A pool robot keeps its battery and motors in one dry box, 3 m under water (0.3 bar). Datum: mid-wheelbase, x forward, z from the floor, mm.
- Tub: floor z 22; rear wall x −124.3 there, leaning out 5 degrees; 4.2 screws from below at (−104, ±116), (−68, ±116). A basket stands at x −23.5.
- Pack: 76 × 165 × 46 (x, y, z), centred at x −81.7, bottom at z 25, with 3 mm foam pads.
- Steel clamp, z 73.2: 4.2 screws at (−72, ±110), (−54, ±92); it props the long walls.
- Two shafts along y at x −114, z 93.7: gearhead face y ±122, 12 mm pilot; two 8 × 16 × 5 seals from y ±130.3; outside, a 17.5 mm bushing enters 3.2.
- Lid: z 138, 3 mm cord, 3.5 screws at x −139.9 and −30.5 (y ±23, ±69, ±115), and y ±137.5 (x −95, −56).
- 40,000 a year.

A battery in a closed box calls for a flame-rated plastic, so I mould it in PC-ABS V0 with 3 mm walls.

The box is stepped. A well 169 mm wide holds the pack and its pads; above z 58 it widens to about 255 mm for the gearmotors. The rear wall leans 5 degrees with the tub's, so no room is lost behind it. Ribs under the front flange stiffen that wall, and four posts carry the clamp that props both long walls.

Outside pressure pushes the lid on, so the flange needs only an even seal. Its groove is 2.4 mm deep and squeezes the 3 mm cord by a fifth. A cord needs an inner radius of at least three times its thickness, 9 mm, to lie evenly round a corner. The mouth's corner radius is therefore 7.5 mm, which gives the groove 9.1 mm; 4 mm would give it only 5.6. Further down the corners tighten with the walls' draft, to 5.5 mm at the floor, so that they clear the motors' brackets by 0.6 mm, and the pack, whose own corners are rounded by 6 mm. I ask the lid's designer to make its corner radii 3.5 mm larger to match, and to round the corners of the heat plate under it by 5 mm instead of 3, so that the plate clears the lid's locating rim. The screws stand outside the cord, where their holes can't leak inward.

The shaft seals wear fast if they sit off centre. In each side boss one core on a slide forms the seats of the pilot, both seals and the bushing, so they lie in line whatever the box's other tolerances do.

CAD program (CadQuery, mm):

```python
"""Dry box. Flanged box: the battery lies in its well, the gearmotors stand over its ledges."""

import math
import cadquery as cq

SIDES = (-1, 1)
DRAFT = 0.6  # least draft, degrees
SCREW = {2.9: (5.5, 2.4, 2.3, 3.2, 6), 3.5: (6.6, 2.9, 2.8, 3.9, 7), 4.2: (8, 3.5, 3.3, 4.6, 8.4)}
WHEELBASE = 307.5
AXLE_X = WHEELBASE / 2
AXLE_Z = 76
PLAY = 0.3
MODULE = 1.5
RING_TEETH = 75
DRIVE_TEETH = 17
DRIVE_ANGLE = 24
GEAR_Y = 164.5
DRIVE_JOURNAL = 14
DRIVE_X = -AXLE_X + MODULE * (RING_TEETH - DRIVE_TEETH) / 2 * math.cos(math.radians(DRIVE_ANGLE))
DRIVE_Z = AXLE_Z + MODULE * (RING_TEETH - DRIVE_TEETH) / 2 * math.sin(math.radians(DRIVE_ANGLE))
BEARING_WALL = 2
BEARING_FLANGE = 1.5
BEARING_FIT = 0.4
BEARING_SEAT = GEAR_Y - PLAY - BEARING_FLANGE
TUB_WALL = 3
FLOOR_Z = 19
BASIN_LEAN = 5
BOX_WALL, BOX_TOP, BOX_FLOOR, BOX_LEDGE, WELL_HALF = 3, 138, 25, 58, 84.5
BOX_REAR, BOX_FRONT, BOX_HALF, BOX_CORNER = -130.4, -40, 128, 7.5  # inside, at the top; the cord's groove turns at three times its thickness
FLANGE = 13.5
FLANGE_THICK = 4.4
CORD_D = 3
CORD_LINE = 3.5
SCREW_LINE = 9.5
LID_SCREWS = [(x, s * y) for x in (BOX_REAR - SCREW_LINE, BOX_FRONT + SCREW_LINE) for y in (23, 69, 115) for s in SIDES]
LID_SCREWS += [(x, s * (BOX_HALF + SCREW_LINE)) for x in (-95, -56) for s in SIDES]
BOX_FEET = [(x, s * 116) for x in (-104, -68) for s in SIDES]
SEAL_D = 16
SEAL_WIDTH = 5
SEAL_Y = 130.3
GEARHEAD_PILOT = (12, 8)
PILOT_FIT = 0.05
SEALS_END, SPIGOT_DEPTH = SEAL_Y + 2 * SEAL_WIDTH + 0.5, 3.5  # the drive bushing's spigot stands in the seal boss
BRACKET_THICK = 1.5
BRACKET_Z = 74.7
BRACKET_SCREWS = [(-72, 110), (-54, 92)]
CLAMP_Z = BRACKET_Z - BRACKET_THICK


def slope(length, degrees=DRAFT):
    return abs(length) * math.tan(math.radians(degrees))


def turned(profile):
    """A body of revolution about Z through (r, z) points."""
    return cq.Workplane("XZ").polyline(profile).close().revolve(360, (0, 0, 0), (0, 1, 0))


def tapered(*levels):
    """A loft through rectangles (z, x0, x1, half width, corner radius)."""
    sections = []
    for z, x0, x1, half, corner in levels:
        section = cq.Sketch().rect(x1 - x0, 2 * half)
        if corner:
            section = section.vertices().fillet(corner).reset()
        sections.append(section.moved(cq.Location(cq.Vector((x0 + x1) / 2, 0, z))))
    return cq.Workplane("XY").placeSketch(*sections).loft(ruled=True)


def block(x0, x1, half, root, tip, corner=0.0, draft=1.0):
    """A drafted block that has these sizes at its tip and grows toward its root."""
    more = slope(tip - root, draft)
    return tapered((root, x0 - more, x1 + more, half + more, corner and corner + more), (tip, x0, x1, half, corner))


def cone(d, root, tip, draft=DRAFT):
    """A boss or core pin on Z, d across at its tip."""
    return turned([(0, root), (d / 2 + slope(tip - root, draft), root), (d / 2, tip), (0, tip)])


def bore(d, mouth, floor, lead=0.4, draft=DRAFT):
    """A cored hole on Z with a lead-in at its mouth, d across 4 mm in."""
    step, r = math.copysign(lead, floor - mouth), d / 2 + slope(4, draft)
    return turned([(0, mouth), (r + lead, mouth), (r, mouth + step), (r - slope(floor - mouth, draft), floor), (0, floor)])


def put(shape, places):
    """Copies of a feature at each of the places."""
    return cq.Workplane("XY").pushPoints(places).eachpoint(lambda place: shape.val().moved(place))


def sideways(side, x, y, z):
    """A place whose Z points outboard on that side."""
    return cq.Location(cq.Plane((x, side * y, z), (1, 0, 0), (0, side, 0)))


def bearing_outside(journal, y):
    """The diameter of a pinion's bushing, which narrows inboard from its flange."""
    return journal + 2 * BEARING_WALL - 2 * slope(BEARING_SEAT - y)


def box_level(z, out=0.0, half=None):
    """The inside of the dry box at a height, made larger by out; its rear wall leans like the tub's, and its corners tighten downward."""
    down = BOX_TOP - z
    return z, BOX_REAR + slope(down, BASIN_LEAN) - out, BOX_FRONT - slope(down, 1) + out, (half or BOX_HALF - slope(down, 1)) + out, BOX_CORNER - slope(down, 1) + out


def box_ring(out, z0, z1, draft=0.0):
    """The outline of the box's mouth, made larger by out."""
    return block(BOX_REAR - out, BOX_FRONT + out, BOX_HALF + out, z0, z1, BOX_CORNER + out, draft)


def shaft_bore():
    """One core forms the seats of the gearhead's pilot, of the two seals and of the drive bushing, so that they lie in line."""
    mouth = SEALS_END + SPIGOT_DEPTH
    return (
        cone(bearing_outside(DRIVE_JOURNAL, SEALS_END) + BEARING_FIT, mouth, SEALS_END)
        .union(cone(DRIVE_JOURNAL + 2 * BEARING_WALL - 0.4, mouth, mouth - 0.8, 35))
        .union(bore(SEAL_D, SEALS_END, SEAL_Y, 0.5))
        .union(cone(GEARHEAD_PILOT[0] + PILOT_FIT, BOX_HALF - 3, SEAL_Y, 0))
    )


under = BOX_TOP - FLANGE_THICK
shafts = [sideways(s, DRIVE_X, 0, DRIVE_Z) for s in SIDES]
box = (
    tapered(box_level(BOX_LEDGE - BOX_WALL, BOX_WALL), box_level(BOX_TOP, BOX_WALL))
    .union(tapered(box_level(BOX_FLOOR - BOX_WALL, BOX_WALL, WELL_HALF), box_level(BOX_LEDGE, BOX_WALL, WELL_HALF + 0.5)))
    .union(box_ring(FLANGE, BOX_TOP, under, 1))
    .union(put(cone(SCREW[3.5][4], under, under - 12), LID_SCREWS))
    .union(put(cone(SCREW[4.2][4], BOX_LEDGE - BOX_WALL, FLOOR_Z + TUB_WALL), BOX_FEET))
    .union(put(cone(SEAL_D + 6, BOX_HALF - 0.5, SEALS_END + SPIGOT_DEPTH), shafts))
)
for ys, foot in (((-46, 0, 46), BOX_FLOOR), ((-92, 92), BOX_LEDGE)):  # ribs against the water's pressure
    rib = block(BOX_FRONT - 1, BOX_FRONT + FLANGE - 4, 0.6, under, foot, draft=DRAFT)
    box = box.union(put(rib, [(0, y) for y in ys]))
box = box.cut(tapered(box_level(BOX_LEDGE), box_level(BOX_TOP)))
box = box.cut(tapered(box_level(BOX_FLOOR, 0, WELL_HALF), box_level(BOX_LEDGE, 0, WELL_HALF + 0.5)))

posts = [(x, s * y) for x, y in BRACKET_SCREWS for s in SIDES]
depth = 0.8 * CORD_D
groove = box_ring(CORD_LINE + 1.9, BOX_TOP, BOX_TOP - depth).cut(box_ring(CORD_LINE - 1.9, BOX_TOP, BOX_TOP - depth))
box = (
    box.union(put(cone(SCREW[4.2][4], BOX_LEDGE, CLAMP_Z), posts))
    .cut(put(bore(SCREW[4.2][2], CLAMP_Z, BOX_LEDGE), posts))
    .cut(put(bore(SCREW[4.2][2], FLOOR_Z + TUB_WALL, BOX_LEDGE - BOX_WALL), BOX_FEET))
    .cut(put(bore(SCREW[3.5][2], BOX_TOP, under - 10), LID_SCREWS))
    .cut(groove)
    .cut(put(shaft_bore(), shafts))
)

result = box
```
